Datum: centre of the rear face at the start of the stroke, Z forward.
- Drives a gripper's steel stem 11.27 mm forward and back, with air at up to 0.6 MPa on either side.
- Cylinder: 63 mm bore, anodised. Air holes of 1.5 mm at Z 1 and Z 23, which the seal must never cross.
- Stem: 15.94 across, its end at Z 7.
- Bolt: M8, head 13.9 across and 4.5 high with an O-ring round it. The head may not stand out, as the end cap is 0.7 away.
- A fixed boss, 28 across, stands on a wall at Z 25.5, ends at Z 19.8 and must stop the stroke.
- Carries a double-acting seal 63 x 53 x 3 and a slit magnet ring 61.5 x 50 x 3 for outside switches.
- 2,000 a year.

Every surface is round, so the piston is turned from 6061-T6 bar. It is light, does not disturb the magnet's field, and takes hard anodising for the sliding land.

The seal's groove runs from Z 3.4 to 7.0. It starts ahead of the rear air hole and ends its travel at 18.3, short of the front one. Next to it a 62.88 mm land guides the piston. The flanges are only 61.5, so air passes them when one stands over a hole. The magnet's groove is at the front, where the slit ring opens over the flange.

A hollow 30 across and 5 deep swallows the boss. Its floor, at Z 8.5, meets the boss after 11.27 mm.

The bolt's head sinks into a 14 mm bore 4.5 deep, where its O-ring seals. Between head and stem 2.5 mm of metal is clamped, and a 16 mm pilot 1.5 deep centres the stem.

The model, in CadQuery:

```python
"""Piston. Origin: the middle of the rear face."""

import cadquery as cq

EDGE = 0.3  # broken edge
SEAL_LEAD_R, SEAL_LEAD_Z = 0.4, 0.7  # 30 degree lead-in that a seal passes
BORE = 63
CAM_Z = 39.5
ROD_D = 16
STEM_L = 21.5
PISTON_Z, PISTON_L = 11, 13.5
LAND_D, FLANGE_D = BORE - 0.12, 61.5  # guiding land, and the flanges that let air by
PAD_D, PAD_H = 38, 0.5  # raised middle of the rear face
SEAL_AT, SEAL_GROOVE_D, SEAL_GROOVE_W = 3.4, 53, 3.6
MAGNET_AT = 9.2
MAGNET_BORE = 50
MAGNET_T = 3
MAGNET_GROOVE_W = MAGNET_T + 0.2
HOLLOW_D, HOLLOW_DEPTH = 30, 5  # clears the boss
STEM_SEAT = CAM_Z - STEM_L - PISTON_Z
HEAD_BORE, HEAD_SEAT, BOLT_HOLE = 14, 4.5, 8.5

land, flange, hollow, head, rod = (d / 2 for d in (LAND_D, FLANGE_D, HOLLOW_D, HEAD_BORE, ROD_D))
land_z, floor = SEAL_AT + SEAL_GROOVE_W, PISTON_L - HOLLOW_DEPTH

piston = (
    cq.Workplane("XZ")  # rear flange, seal groove, land, magnet groove, front flange
    .polyline([
        (0, 0), (PAD_D / 2, 0), (PAD_D / 2 + PAD_H, PAD_H), (flange - EDGE, PAD_H), (flange, PAD_H + EDGE), (flange, SEAL_AT),
        (SEAL_GROOVE_D / 2, SEAL_AT), (SEAL_GROOVE_D / 2, land_z), (land, land_z), (land, MAGNET_AT),
        (MAGNET_BORE / 2, MAGNET_AT), (MAGNET_BORE / 2, MAGNET_AT + MAGNET_GROOVE_W), (flange, MAGNET_AT + MAGNET_GROOVE_W),
        (flange, PISTON_L - EDGE), (flange - EDGE, PISTON_L), (0, PISTON_L),
    ])
    .close()
    .revolve(360, (0, 0), (0, 1))
)
bore = (
    cq.Workplane("XZ")  # seat of the bolt's head, bolt hole, stem pilot, hollow
    .polyline([
        (0, 0), (head + SEAL_LEAD_R, 0), (head, SEAL_LEAD_Z), (head, HEAD_SEAT), (BOLT_HOLE / 2, HEAD_SEAT), (BOLT_HOLE / 2, STEM_SEAT),
        (rod, STEM_SEAT), (rod, floor - EDGE), (rod + EDGE, floor), (hollow, floor), (hollow, PISTON_L - EDGE),
        (hollow + EDGE, PISTON_L), (0, PISTON_L),
    ])
    .close()
    .revolve(360, (0, 0), (0, 1))
)

result = piston.cut(bore)
```
